- Bearing inside a small rubber roller of an omni wheel.
- It turns on a fixed steel pin, 3 mm across, without lubrication by the user.
- Datum: the middle of the roller. Washers 7 mm across are fixed on the pin, with their inner faces 9.85 mm to either side.
- The rubber is 19 mm long and is cured directly on the outside; it must not rub on the washers.
- The roller is 19 mm across at its middle.
- Load: 33 N across the pin, and 24 N along it against one washer.
- Dry indoor floors, some dust.
- The wheels use 54,000 a year.

Rubber can't run on the pin itself, so it needs a hard liner that bonds well and slides on steel. Drawn brass tube does both, and it only has to be cut to length and tumbled.

The bore is 3.2 mm, which gives 0.2 mm of play on the pin. Under 33 N the pressure is 33 / (3 × 19.4) = 0.6 MPa, low enough to run dry.

At 19.4 mm long, the sleeve has 0.15 mm of float at each end and stands 0.2 mm out of the rubber on both sides. The brass therefore meets the washer first and takes the 24 N along the pin. The outside is 5 mm, a wall of 0.9 mm, which leaves 7 mm of rubber at the crown.

The part in FreeCAD (millimetres):

```python
"""Roller sleeve."""

import FreeCAD as App
import Part
from FreeCAD import Vector

SLEEVE_D, SLEEVE_BORE, SLEEVE_L = 5, 3.2, 19.4

base = Vector(0, 0, -SLEEVE_L / 2)
sleeve = Part.makeCylinder(SLEEVE_D / 2, SLEEVE_L, base)
sleeve = sleeve.cut(Part.makeCylinder(SLEEVE_BORE / 2, SLEEVE_L, base))

result = sleeve
Part.show(result)
```
